This cover keeps spray and rain off the electronics on top of a drone's glass-filled nylon body, while a satellite receiver under it must see the sky. From the drone's centre, the body's rim has corners at (170, 32), (134, 58), (113, 131) and (57, 163) mm, mirrored into all four quarters; a rubber seal, 1.6 mm thick when squeezed, lies on the rim, and six M3 inserts sit flush in the body's top face on a radius of 158 mm, the first on the x axis and the rest at 60 degree steps. The electronics sit there on a plate of 170 x 176 mm and reach, with their leads, 22 mm above that face, the cover comes off for service, and 2,000 are made a year.

Metal or carbon would blind the receiver, so the cover is plastic. PC-ABS takes knocks and moulds with a good surface; one injection moulding with walls of nominally 2.5 mm does the job. The brim grows to 3 mm and the dome's steep shoulders thin to about 1.8 mm, which PC-ABS still moulds well.

A 12 mm skirt follows the rim and stands on the seal. Above it a brim climbs to a dome whose crown is 57 mm over the skirt's edge, well clear of the leads, and the domed, ridged top is stiffer than a flat lid.

Six posts run down past the skirt's edge by 1.6 mm and land on the body. The screws therefore clamp solid, and the posts set the seal's squeeze instead of the fitter's hand. PC-ABS shrinks unlike glass-filled nylon, so the 3.4 mm holes are radial slots with 0.4 mm of travel each way. Each screw head stands proud of the brim, on a flat seat with room for a sealing washer. Inside, the corner between skirt and brim has a 1.5 mm radius.

CAD program (build123d, mm):

```python
"""Canopy."""

import math
from build123d import *

ARMS = range(6)
ARM_STEP = 60
DRAFT = 0.6  # of mouldings
M3_HOLE = 3.4
SOCKET_R, SOCKET_FLAT = 170, 32  # socket face from the centre, its half width
NOTCH = (134, 58)  # waist between a side arm and its neighbour
SEAL_T = 1.6
CANOPY_WALL, CANOPY_SKIRT, CANOPY_INSET = 2.5, 12, 0.4  # the skirt stands on the middle of the body's rim
CANOPY_BRIM = (30, 8)  # the brim's run and rise
CANOPY_COVE = 1.5  # inside, between skirt and brim
CANOPY_SCREW_R, CANOPY_SCREW_SEAT = 158, 15.5
SEALING_WASHER = (6, 3, 1)
CANOPY_FLOAT = 0.4  # its screw holes are radial slots, so much longer each way, for it shrinks unlike the body
CANOPY_ROWS = [(-172, 11, 54, 10, 60, 5, 92, -1), (-120, 37, 59, 34, 66, 27, 112, 8), (-60, 53, 62, 48, 70, 41, 128, 13), (0, 57, 63, 52, 71, 45, 132, 15)]
CANOPY_SPUR = [(60, 14, 46), (88, 20, 42), (140, 34, 19)]  # ridge toward each side arm: x, half width, height


def rise(run, angle=DRAFT):
    return run * math.tan(math.radians(angle))


def outline(points, plane=Plane.XY, r=0):
    with BuildSketch(plane) as sketch:
        Polygon(*points, align=None)
        if r:
            fillet(sketch.vertices(), r)
    return sketch.sketch


def both_sides(half):
    """A closed outline from its half with a positive first coordinate."""
    return [*half, *((-u, v) for u, v in reversed(half) if u)]


def inset(points, by):
    """An anticlockwise outline with each side moved inward."""
    moved = []
    for a, b, c in zip([points[-1], *points], points, [*points[1:], points[0]]):
        m, n = (Vector(p[1] - q[1], q[0] - p[0]).normalized() for p, q in ((a, b), (b, c)))
        corner = Vector(*b) + (m + n) * (by / (1 + m.dot(n)))
        moved.append((corner.X, corner.Y))
    return moved


def rod(d, start, end, d_end=None, mode=Mode.ADD):
    """A round bar, cone or hole between two points."""
    run = Vector(end) - Vector(start)
    plane = Plane(start, z_dir=run)
    add(Solid.make_cone(d / 2, d_end / 2, run.length, plane) if d_end else Solid.make_cylinder(d / 2, run.length, plane), mode=mode)


def boss(d, at, foot, tip, draft=DRAFT, mode=Mode.ADD):
    """A drafted upright post, d across at its tip."""
    rod(d + 2 * rise(abs(tip - foot), draft), (*at, foot), (*at, tip), d, mode)


def drafted(sketch, amount, angle=DRAFT, both=False, mode=Mode.ADD):
    """An extrusion that narrows from its sketch by a draft angle, or widens by a negative one."""
    prisms = []
    for face in sketch.faces():
        for run in (amount, -amount) if both else (amount,):
            way = face.normal_at() * run
            prism = Solid.extrude(face, way)
            sides = [side for side in prism.faces() if abs(side.normal_at().dot(way.normalized())) < 0.5]
            prisms.append(prism.draft(sides, Plane(face.center(), z_dir=way), angle))
    add(prisms, mode=mode)


def stepped(rows, mode=Mode.ADD):
    """A ruled body through (z, outline) or (z, outline, corner radius) rows."""
    loft([outline(points, Plane.XY.offset(z), *r) for z, points, *r in rows], ruled=True, mode=mode)


def body_outline():
    quarter = [(SOCKET_R, SOCKET_FLAT), NOTCH, *(tuple(Vector(SOCKET_R, t).rotate(Axis.Z, ARM_STEP))[:2] for t in (-SOCKET_FLAT, SOCKET_FLAT))]
    half = [*quarter, *((-x, y) for x, y in reversed(quarter))]
    return [*half, *((-x, -y) for x, y in half)]


def canopy_form(wall):
    """The canopy's outside, or with a wall the room under it; z up from the skirt's edge."""
    rim, (run, climb) = inset(body_outline(), wall + CANOPY_INSET), CANOPY_BRIM
    rows = [*CANOPY_ROWS, *((-y, *rest) for y, *rest in CANOPY_ROWS[-2::-1])]
    sink, inside = 1.08 * wall, wall == CANOPY_WALL
    with BuildPart() as spur:
        loft([outline(both_sides([(w + 26, z - 22 - sink), (w, z - sink)]), Plane.YZ.offset(x)) for x, w, z in CANOPY_SPUR], ruled=True)
        if inside:  # along its ridges and round its end
            floor = spur.faces().filter_by(lambda face: face.normal_at().Z < -0.5).edges()
            fillet([edge for edge in spur.edges() - floor if edge.center().X > CANOPY_SPUR[0][0] + 1 and abs(edge.center().X - CANOPY_SPUR[1][0]) > 1], wall / 2)
    with BuildPart() as dome:
        sections = []
        for y, crown, a, za, b, zb, c, zc in rows:
            half = [(c, -12), (c, zc - sink), (b, zb - sink), (a, za - sink)]
            with BuildSketch(Plane.XZ.offset(-y)) as section:
                with BuildLine():
                    Polyline(*((-u, v) for u, v in reversed(half)), *half)
                    ThreePointArc(half[-1], (0, crown - sink), (-a, za - sink))
                make_face()
            sections.append(section.sketch)
        loft(sections)
        add([spur.part, spur.part.mirror(Plane.YZ)])
        stepped([(-wall, rim), (70, inset(rim, rise(70, 2)))], Mode.INTERSECT)
        if inside:  # where the panel meets the skirt, fore and aft
            fillet([edge for edge in dome.edges() if abs(edge.center().X) < 1 and abs(edge.center().Y) > -CANOPY_ROWS[1][0] and edge.center().Z > 0], wall / 2)
    with BuildPart() as form:
        top = inset(rim, rise(CANOPY_SKIRT, 2) - 0.3)
        stepped([(-wall, inset(rim, -0.3)), (CANOPY_SKIRT - 0.8 * wall, top), (CANOPY_SKIRT + climb - wall, inset(top, run))])
        if inside:
            fillet(form.edges().filter_by_position(Axis.Z, 0, CANOPY_SKIRT + climb / 2), CANOPY_COVE)
        add(dome.part)
    return form.part


with BuildPart() as slot:
    with BuildSketch(Plane.XY.offset(CANOPY_SCREW_SEAT)) as mouth:
        SlotCenterToCenter(2 * CANOPY_FLOAT, M3_HOLE)
    drafted(mouth.sketch, -CANOPY_SCREW_SEAT - SEAL_T, -DRAFT)
with BuildPart() as canopy:
    add(canopy_form(0))
    add(canopy_form(CANOPY_WALL), mode=Mode.SUBTRACT)
    with PolarLocations(CANOPY_SCREW_R, len(ARMS)):
        boss(7.4, (0, 0), CANOPY_SCREW_SEAT, -SEAL_T, draft=1.5)
        boss(SEALING_WASHER[0] + 0.4 + 2 * CANOPY_FLOAT, (0, 0), CANOPY_SCREW_SEAT + 10, CANOPY_SCREW_SEAT, draft=3, mode=Mode.SUBTRACT)
        add(slot.part, mode=Mode.SUBTRACT)

result = canopy.part
```
